Two neighbouring AA cells in a toy's battery bay are joined in series by this piece, which carries up to 2.5 A. Measured from the bay's end wall and ceiling, on the line midway between the cells, the cell axes lie 7.35 mm to either side and 8 mm below the ceiling, the ends of the longest cells stand 2 mm from the wall, and two 1.9 mm plastic pegs for heat staking come down 9.4 and 13.9 mm from the wall. Only 0.75 mm is free between ceiling and cells, families change the cells many times, and the yearly need is 300,000.

The piece must be spring and conductor at once, so I stamp and bend it from 0.25 mm spring steel strip with a nickel finish. A flat flange, 20.7 by 13 mm, lies against the ceiling in the thin gap over the cells. Its two 2 mm holes sit on the midline, where the staked heads drop into the valley between the round cells.

A 6 mm wide leaf comes down in front of each cell. It leans toward the cell and then bends away, so that a smooth bulge meets the terminal and a new cell slides past it. The longest cell pushes the leaf back by about 0.96 mm. Taken as an 8 mm cantilever, it presses with 3 × 200,000 × 0.0078 × 0.96 / 8³ = 8.8 N, at about 1,100 MPa in bending. Only a hardened spring strip takes that repeatedly.

The model, in CadQuery:

```python
"""Link contact, drawn upside down: the bay's ceiling is z = 0, and Z points down to the cells.

Y runs away from the bay's end wall, which lies at y = -3.4; x = 0 is midway between the cells.
"""

import math
import cadquery as cq

CELL_PITCH = 14.7
STRIP, LEAF_W, LEAF, LEAF_BENDS, BEND_R = 0.25, 6, (5.8, 1.5), (100, -42), 1.5  # battery contacts
CONTACT_FLANGE = 13
CONTACT_PEG = 2
LINK_W, LINK_LEAVES, LINK_HOLES = CELL_PITCH + LEAF_W, [-CELL_PITCH / 2, CELL_PITCH / 2], [(0, 6), (0, 10.5)]


def step(point, length, heading):
    """The point that lies length away from another, in the direction heading (degrees)."""
    a = math.radians(heading)
    return (point[0] + length * math.cos(a), point[1] + length * math.sin(a))


width = LINK_W
leaves = LINK_LEAVES
holes = LINK_HOLES

piece = (
    cq.Workplane("XY")
    .box(width, CONTACT_FLANGE, STRIP, centered=(True, False, False))
    .faces(">Z")
    .workplane(origin=(0, 0, 0))
    .pushPoints(holes)
    .hole(CONTACT_PEG)
)

# the strip's middle line: the ends of its straights, each with its heading
heading = 180
path = [((1, STRIP / 2), heading), ((0, STRIP / 2), heading)]
for angle, length in zip(LEAF_BENDS, LEAF):
    chord = 2 * (BEND_R + STRIP / 2) * math.sin(math.radians(abs(angle) / 2))
    bend_end = step(path[-1][0], chord, heading - angle / 2)
    heading -= angle
    path += [(bend_end, heading), (step(bend_end, length, heading), heading)]

# the strip's two faces
outer = [step(p, STRIP / 2, h + 90) for p, h in path]
inner = [step(p, STRIP / 2, h - 90) for p, h in path]

leaf = (
    cq.Workplane("YZ")
    .moveTo(*outer[0])
    .lineTo(*outer[1])
    .tangentArcPoint(outer[2], relative=False)
    .lineTo(*outer[3])
    .tangentArcPoint(outer[4], relative=False)
    .lineTo(*outer[5])
    .lineTo(*inner[5])
    .lineTo(*inner[4])
    .tangentArcPoint(inner[3], relative=False)
    .lineTo(*inner[2])
    .tangentArcPoint(inner[1], relative=False)
    .lineTo(*inner[0])
    .close()
    .extrude(LEAF_W / 2, both=True)
)
for x in leaves:
    piece = piece.union(leaf.translate((x, 0, 0)))

result = piece
```
